- Sits between a small drone's frame plate and its battery. It stops the pack sliding in a crash and keeps metal off its soft skin.
- Plate above: flat anodised aluminium, its middle 30 mm long in x. On the +x side a tail 9 mm wide runs on to x = 35 mm. A cable tie round the tail, at x = 28 mm, hangs 1 mm below the plate, over the pack. Four flush screw heads, 4.5 mm across, lie on a 20 × 20 mm square about the centre.
- Strap slots run along x on both sides, their inner walls at y = ±13.5 mm. The strap must run free.
- Battery below: 63 × 27 × 19 mm, long side along x, 60 g, pulled up by the strap and changed after every game.
- Knocks at 3 m/s, indoors.
- 5,000 a year.

Grip and a soft face both point to rubber. I use self-adhesive chloroprene sheet, cut with a steel-rule die, since a flat outline needs no mould.

The screw heads reach 12.25 mm from the centre both ways, and the slots begin at 13.5 mm. A width of 25 mm covers the heads and stays 1 mm clear of the strap on each side. Along x the plate gives 30 mm, and 26 mm is enough to cover the heads.

The sheet is 2 mm thick, so a head that stands slightly proud still doesn't reach the pack, and 1 mm stays free between the pack and the cable tie under the tail. Corners are rounded by 2 mm so that they don't peel when packs are slid in and out.

CAD program (CadQuery, mm):

```python
"""Battery pad."""

import cadquery as cq

PAD_L, PAD_W, PAD_R, PAD_T = 26, 25, 2, 2

# between the strap's slots, over the stack screws' heads
result = (
    cq.Workplane("XY")
    .rect(PAD_L, PAD_W)
    .extrude(PAD_T)
    .edges("|Z")
    .fillet(PAD_R)
)
```
